This fastener pulls a magnifier's rim onto its stem from inside, next to the glass. Distances are from the lens centre, along the stem:

- glass edge: 30.0 mm
- inner face of the rim's two stacked lugs: 31.0 mm; each lug is 0.5 mm thick and has a 3.1 mm square hole
- then a 0.5 mm saddle with a 4.1 mm round hole
- stem face: 32.5 mm, tapped M3, 7 mm deep

The stem is screwed on from outside with 0.7 N m, and nobody can reach the fastener with a tool by then. It must not turn, must keep both lugs in line, and must never touch the glass. One per product, 100,000 a year.

With no tool on the inside, the lugs themselves have to hold the fastener. A 3.0 mm square neck under the head fits their 3.1 mm holes, takes the tightening torque, and lines the two lugs up.

The neck is 1.3 mm long. That passes both lugs and ends inside the saddle's thickness, so it never meets the stem and the stack clamps solid. Its corners are rounded to 4.0 mm across, to drop into the saddle's round hole.

The head is flat, 6 mm across and 0.9 mm high, which leaves 0.1 mm to the glass. It covers the square hole on all sides.

Below the head the stud is 6 mm long, so 4.5 mm of M3 thread enters the stem. At 0.7 N m it pulls about 1170 N, or 230 MPa in the thread. It is cold headed from C10C, which forms head and square together, then thread rolled and nickel plated.

The model, in OpenSCAD:

```openscad
/*
Rim stud. z = 0 is the underside of the head, 31.0 mm from the lens centre; z points toward the glass.
*/

$fn = 96;

EDGE = 0.4;
SCREW_D = 3;
// ISO metric M3; its square neck keys both lugs
RIM_STUD_L = 6;
HEAD_D = 6;
HEAD_H = 0.9;
SQUARE = 3;
SQUARE_L = 1.3;
SQUARE_CORNERS = 4;

module neck() {
    translate([0, 0, -SQUARE_L])
        linear_extrude(SQUARE_L)
            intersection() {
                circle(d = SQUARE_CORNERS);
                square(SQUARE, center = true);
            }
}

module head() {
    cylinder(h = HEAD_H, d = HEAD_D);
}

module screw() {
    rotate_extrude()
        polygon([
            [0, -RIM_STUD_L],
            [SCREW_D / 2 - EDGE, -RIM_STUD_L],
            [SCREW_D / 2, -RIM_STUD_L + EDGE],
            [SCREW_D / 2, 0],
            [0, 0]
        ]);
}

module stud() {
    union() {
        neck();
        head();
        screw();
    }
}

stud();
```
